A welding gun's lower arm is live, while its frame is not. The arm is clamped between two side plates by three through-bolts, with insulators next to the arm. This part fills the gap between insulators and plate, once on each side, and both sides should use the same part. Heights are from the top bolt, downward.

- Gap to fill: 25 mm, between the plate and the insulators' 34 mm flanges.
- M10 bolts at 0, 38 and 76 mm, in one line.
- Insulators: 15.96 mm stubs that reach 10 mm into this part and locate the arm.
- The actuator's housing ends 18 mm above the top bolt.
- The side plate ends 23 mm in front of the bolts and 97 mm below the top one.
- The electrodes push the arm down with up to 4,500 N, 94 mm in front of the bolts.
- The arm must return to its place after a change.
- 2,000 a year.

This block passes clamping force and sets the arm's position, so thickness and bores matter. It is milled from 6061-T6 flat bar in two set-ups: 52 × 113 × 25 mm, painted on its edges only. Paint would creep under the clamped faces, and in the bores it would keep the stubs out. The top ends 2 mm under the housing.

Three bores are reamed to 16 mm right through. They take the insulators' stubs with almost no play, and the bolts pass freely.

The load turns the arm about the bolts with 4,500 × 0.094 = 423 N m, or 212 on each side. The outer bores are 76 mm apart and see 2.8 kN from this, and each of the six bores takes 0.75 kN of the push itself, at right angles to it. Together that is 2.9 kN, or 18 MPa on a 16 × 10 mm stub.

Two 8 mm dowels at 19 and 57 mm fix the block to its plate, in the spaces between the bores. One hole is round, the other a slot 10 long that points at it, so their spacing can't make them bind.

The model, in CadQuery:

```python
"""Arm block. x points forward to the electrodes and y up, both from the middle of the gun's mounting face; z runs through the thickness, from one clamped face. The top bolt is at x = 433, y = -168."""

import cadquery as cq

DOWEL_FLOAT = 1  # each way, along a dowel's slot; of two dowels, one stands in a slot

GUN_HALF = 46
BOLT_LINE = 433
ARM_SPOTS = [(BOLT_LINE, z) for z in (-168, -206, -244)]
ARM_DOWELS = [(BOLT_LINE, z) for z in (-187, -225)]
DOWEL_D = 8
C_ARM_HALF = 18
INSULATOR_D = 16
ARM_BLOCK_THICK = GUN_HALF - C_ARM_HALF - 3

plate = (
    cq.Workplane("XY")
    .moveTo((404 + 456) / 2, (-265 - 152) / 2)
    .rect(456 - 404, 265 - 152)
    .extrude(ARM_BLOCK_THICK)
    .edges("|Z")
    .fillet(3)
)

bores = cq.Workplane("XY").pushPoints(ARM_SPOTS).circle(INSULATOR_D / 2).extrude(ARM_BLOCK_THICK)

# For two dowels: the first hole stays round, the second is a slot that points at it.
reamed = cq.Workplane("XY").pushPoints(ARM_DOWELS[:1]).circle(DOWEL_D / 2).extrude(ARM_BLOCK_THICK)
dowel_slot = (
    cq.Workplane("XY")
    .pushPoints(ARM_DOWELS[1:])
    .slot2D(DOWEL_D + 2 * DOWEL_FLOAT, DOWEL_D, 90)
    .extrude(ARM_BLOCK_THICK)
)

result = plate.cut(bores).cut(reamed).cut(dowel_slot)
```
